Cooling air enters and leaves an inspection robot through a panel at each end, which also frames two distance sensors. It stands on a flat steel wall 310 mm wide.

Datum: on the wall's face, at the centre line, level with the screws; sizes in mm.
- Two M4 screws come through the wall at x = ±70.
- Sensors at x = ±119 are 28 wide, round on top, reach 21 up and stand 46 out.
- A 40 × 40 × 20 fan blows vertically, up in one panel and down in the other; its screws are 32 apart.
- A foam filter, 120 × 42 × 10, must change from below with the panel in place.
- Air passes up under a cover. The cover's edge rests 32.5 up on a foam strip that lies 21 to 31 out from the wall.
- A bumper bracket begins 34 below, as a 2 mm flange flat on the wall. Its shelf runs out under the panel, 62 below at the wall and 54 below at 45 out; air and filter pass over it.
- Dusty, dripping rooms at 35 °C. 120 a year.

Sensor frames, air duct, filter tray and fan shelf would be several sheet pieces. Sintered in PA12 they are one, and 120 a year would not pay for a mould with these undercuts.

The shell has 3 mm walls, stands 45 mm out and is open toward the steel wall, which closes the duct's back. Two 2 mm walls, 120 mm apart, form the duct. From below come a 110 × 34 mm window, through which the soft filter is squeezed, a grille of fourteen slots that stops it, and a shelf with a 38 mm hole for the fan. Two posts under the shelf give the fan's screws about 12 mm of grip.

The mouth at the top ends 19 mm from the wall, so the foam strip has an unbroken seat. Bosses at ±70 mm have 5 mm bores for M4 inserts. The sensor openings are 29 mm wide, half a millimetre clear on each side.

CAD program (CadQuery, mm):

```python
"""End panel. x runs along the wall, y out from it and z up; the brief's datum lies at (0, 300, 268)."""

import cadquery as cq

TUB_X = 155
TUB_Y = 300
TUB_TOP = 300
DECK_Z = 450
SHEET = 2
WALL = 3
PANEL_Y, PANEL_ZS, PANEL_SCREW_X, PANEL_SCREW_Z = 345, (236, 299.5), 70, 268
RANGE_X = 119
RANGE_W = 28
RANGE_TOP = 289
DUCT_X, FILTER_T, FAN_W, FAN_H, FAN_PITCH, FAN_Z, FAN_SCREW_L = 60, 10, 40, 20, 32, 266, 32  # the air duct in each end panel
ROOF = [(206, DECK_Z), (318, 338), (328, 315), (328, TUB_TOP)]  # y and z of the bends under the white covers


def block(x0, x1, y0, y1, z0, z1):
    return cq.Workplane("XY").box(x1 - x0, y1 - y0, z1 - z0, centered=False).translate((x0, y0, z0))


LIP = (ROOF[-1][0], TUB_TOP + 0.5)
PANEL_SCREWS = [(x, PANEL_SCREW_Z) for x in (-PANEL_SCREW_X, PANEL_SCREW_X)]
DUCT_L = PANEL_Y - WALL - TUB_Y
FILTER, FAN = ((0, TUB_Y + DUCT_L / 2, z) for z in (PANEL_ZS[0] + WALL, FAN_Z))
FAN_SCREWS = [(way * FAN_PITCH / 2, -FAN_PITCH / 2) for way in (-1, 1)]
INSERT_D = 5


def arch(x, width, start, end):
    """A range sensor's outline: round above, square below."""
    centre = RANGE_TOP - RANGE_W / 2
    return (
        cq.Workplane("XZ", origin=(x, end, 0))
        .moveTo(-width / 2, PANEL_ZS[0])
        .lineTo(-width / 2, centre)
        .threePointArc((0, centre + width / 2), (width / 2, centre))
        .lineTo(width / 2, PANEL_ZS[0])
        .close()
        .extrude(end - start)
    )


def make_end_panel():
    """Its middle is an upright duct: a window through which the filter mat is changed, a grille, the fan's shelf, and a mouth under the cover"""
    (low, high), back, grille, half = PANEL_ZS, PANEL_Y - WALL, FILTER[2] + FILTER_T, DUCT_X - 5
    section = [(4 - TUB_X, low), (TUB_X - 4, low), (TUB_X + 2, high), (-TUB_X - 2, high)]
    part = (
        cq.Workplane("XZ", origin=(0, PANEL_Y, 0))
        .polyline(section)
        .close()
        .extrude(PANEL_Y - TUB_Y)
        .edges("|Y")
        .fillet(13)
        .faces(">Y")
        .edges()
        .fillet(4)
    )
    inside = (
        cq.Workplane("XZ", origin=(0, back, 0))
        .polyline(section)
        .close()
        .offset2D(-WALL, "intersection")
        .extrude(DUCT_L)
        .edges("|Y")
        .fillet(13 - WALL)
    )
    part = part.cut(inside)

    screws = cq.Workplane("XZ", origin=(0, TUB_Y, 0)).pushPoints(PANEL_SCREWS)
    part = part.union(screws.circle(11 / 2).extrude(TUB_Y - PANEL_Y + 1))
    part = part.cut(screws.circle(INSERT_D / 2).extrude(-10))

    for x in (-RANGE_X, RANGE_X):
        part = part.cut(arch(x, RANGE_W + 1, TUB_Y, PANEL_Y))
    for x in (-DUCT_X - SHEET, DUCT_X):
        part = part.union(block(x, x + SHEET, TUB_Y, back, low + WALL, high - WALL))
    for z0, z1 in ((grille, grille + SHEET), (FAN_Z - WALL, FAN_Z)):
        part = part.union(block(-DUCT_X, DUCT_X, TUB_Y, back, z0, z1))

    part = part.cut(block(-half, half, TUB_Y + 4, back - 4, low, low + WALL).edges("|Z").fillet(4))
    part = part.cut(
        cq.Workplane("XY", origin=(0, FILTER[1], grille))
        .rarray(8, 1, 14, 1)
        .slot2D(DUCT_L - 6, 6, 90)
        .extrude(SHEET)
    )

    fan = cq.Workplane("XY", origin=FAN)
    part = part.union(fan.pushPoints(FAN_SCREWS).circle(7 / 2).extrude(FAN_H - FAN_SCREW_L))
    part = part.cut(fan.circle((FAN_W - 2) / 2).extrude(-WALL))
    part = part.cut(fan.pushPoints(FAN_SCREWS).circle(2.3 / 2).extrude(FAN_H - FAN_SCREW_L))

    return part.cut(block(-half, half, TUB_Y - 5, LIP[0] - 9, high - WALL, high).edges("|Z").fillet(4))


result = make_end_panel()
```
